- Lower skin of an eight-rotor cargo drone's hub; 100 a year. Sizes run from its centre; starred patterns repeat at ±x, ±y.
- Eight arm sockets, 68 wide, every 45° from x, out to radius 422: M6 at radii 350 and 412, 24 to each side; 6 mm pins at those radii on the axis, passing 7.3 kN of outward pull.
- Midway between them: ribs, M5 at radii 31, 120, 222, 286; wall channels, M4 at 315, 30 to each side; 2 mm walls, outer faces 328 from the centre and 36 from each arm axis.
- Cages*: M5 at x 55, 150, 245, y 177; M4 at x 80, 250, y 0.
- Battery rails*: M4 at x 85, 215, y 104. Battery plugs*: M4 at x 174, 232, y 36; 32 mm lead grommet at x 203, y 36.
- 12 mm cable grommets at (±52, 218). Rain must drain out.

The arms try to bend the hub upward, so this skin is in tension, and the pins set its thickness. With 7.3 kN on two 6 mm pins, a 3 mm plate sees 7,300 / (2 x 6 x 3) = 203 MPa in the hole walls. That suits 7075-T6, with yield near 500 MPa.

It is laser cut: one flat star with over a hundred holes needs no tool at 100 a year. A laser's edge is tapered and can stray by 0.1 mm, too much for a pin, so the sixteen pin holes are cut at 5 mm and drilled out to 6 mm before anodising, which is all that grooved pins ask. They then fit their pins, while the screw holes have clearance, so the pins carry the pull and the screws only clamp.

The outline follows the walls with a 1 mm lip. In the sixteen inner corners I put fillets of 70 mm, so that the pull of one arm runs round to the next without a sharp notch.

A 5 mm drain lies under each arm at radius 310, between the socket and the middle. The black anodising keeps rain off the metal.

The model, in build123d:

```python
"""Bottom plate."""

import math
from build123d import *

ARMS = 8
ARM_STEP = 360 / ARMS
CLEAR = {3: 3.4, 4: 4.5, 5: 5.5, 6: 6.6, 8: 8.5}  # clearance holes
PLATE_T = 3
POINT_R, FLAT_R = 422, 328  # to the star's points, and to the walls between them
PLATE_LIP, BAY_FILLET, POINT_FILLET = 1, 70, 4
SHEET_T = 2
CHANNEL_R = FLAT_R - SHEET_T
CHANNEL_SCREWS = [(-11, -30), (-11, 30)]
HOOK_SCREW_R, RIB_INNER_R, RIB_SCREW_R = 31, 120, (222, 286)
DRAIN_R, DRAIN_D = 310, 5  # in the belly, under each arm
SOCKET_R = 340
SOCKET_W = 68
SOCKET_FLANGE = 20
SOCKET_SCREWS = [(r, y) for r in (SOCKET_R + SOCKET_FLANGE / 2, POINT_R - SOCKET_FLANGE / 2) for y in (-24, 24)]
SOCKET_PINS = [(r, 0) for r, _ in SOCKET_SCREWS[::2]]
SOCKET_PIN = (6, 10)
CAGE_X = 165
CAGE_SCREWS = [(x, y) for x in (-110, -15, 80) for y in (-177, 177)]
PACK_Y = 93.5
RAIL = (20, 20, 3)
RAIL_X = 150
RAIL_SCREWS = [(-65, 12), (65, 12)]
PACK_PLUG_Y = 36
PACK_PLUG_X = 203
PACK_PLUG_SCREW = 29
PACK_BUSH = 32
CAGE_POSTS = [(-85, 0), (85, 0)]
RELEASE_HOLE = (-52, 218)
RELEASE_BUSH = 12
COMPASS_HOLE = (52, 218)


def turned(x, y, angle):
    a = math.radians(angle)
    return x * math.cos(a) - y * math.sin(a), x * math.sin(a) + y * math.cos(a)


def around(points, start=0.0, count=ARMS):
    """The points, repeated round the centre."""
    return [turned(x, y, start + 360 * k / count) for k in range(count) for x, y in points]


def quarters(x, y):
    """A point and its mirror images, anticlockwise."""
    return [(x, y), (-x, y), (-x, -y), (x, -y)]


def bay_corner(half_width, flat):
    """Radius at which the side of a point meets the flat between two points."""
    return (flat - half_width * math.sin(math.radians(BAY))) / math.cos(math.radians(BAY))


def rods(plane, points, d, length):
    """Cylinders that stand on a plane: the cutters for a pattern of holes."""
    with BuildPart() as cutters:
        with BuildSketch(plane):
            with Locations(*points):
                Circle(d / 2)
        extrude(amount=length)
    return cutters.part


def drill(plane, points, d, length):
    add(rods(plane, points, d, length), mode=Mode.SUBTRACT)


BAY = ARM_STEP / 2  # ribs and walls lie halfway between the arms
SOCKET_HOLES = around(SOCKET_SCREWS)
SOCKET_PIN_HOLES = around(SOCKET_PINS)
CHANNEL_HOLES = around([(CHANNEL_R + x, y) for x, y in CHANNEL_SCREWS], BAY)
RIB_HOLES = around([(r, 0) for r in RIB_SCREW_R], BAY)
RIB_INNER_HOLES = around([(RIB_INNER_R, 0)], BAY)
HOOK_HOLES = around([(HOOK_SCREW_R, 0)], BAY)
CAGE_HOLES = around([(CAGE_X + x, y) for x, y in CAGE_SCREWS], count=2)
CAGE_POST_HOLES = around([(CAGE_X + x, y) for x, y in CAGE_POSTS], count=2)
PLUG_HOLES = quarters(PACK_PLUG_X, PACK_PLUG_Y)
PLUG_FIXINGS = [(x + way * PACK_PLUG_SCREW, y) for x, y in PLUG_HOLES for way in (-1, 1)]
RAIL_Y = PACK_Y - RAIL[2] / 2
RAIL_HOLES = [p for x, y in RAIL_SCREWS for p in quarters(RAIL_X + x, RAIL_Y + y)]
DRAINS = around([(DRAIN_R, 0)])


def star_sketch():
    half = SOCKET_W / 2 + SHEET_T + PLATE_LIP
    root = bay_corner(half, FLAT_R + PLATE_LIP)
    with BuildSketch() as star:
        Polygon(*around([(root, -half), (POINT_R, -half), (POINT_R, half), (root, half)]), align=None)
        fillet(star.vertices().filter_by(lambda v: Vector(v).length > POINT_R), POINT_FILLET)
        fillet(star.vertices().filter_by(lambda v: Vector(v).length < root + 10), BAY_FILLET)
    return star.sketch


with BuildPart() as plate:
    extrude(star_sketch(), amount=PLATE_T)
    for points, d in ((SOCKET_HOLES, CLEAR[6]), (CHANNEL_HOLES + CAGE_POST_HOLES + RAIL_HOLES + PLUG_FIXINGS, CLEAR[4]), (RIB_HOLES + RIB_INNER_HOLES + HOOK_HOLES + CAGE_HOLES, CLEAR[5]),
                      (SOCKET_PIN_HOLES, SOCKET_PIN[0]), (PLUG_HOLES, PACK_BUSH), ([RELEASE_HOLE, COMPASS_HOLE], RELEASE_BUSH), (DRAINS, DRAIN_D)):
        drill(Plane.XY, points, d, PLATE_T)

result = plate.part
```
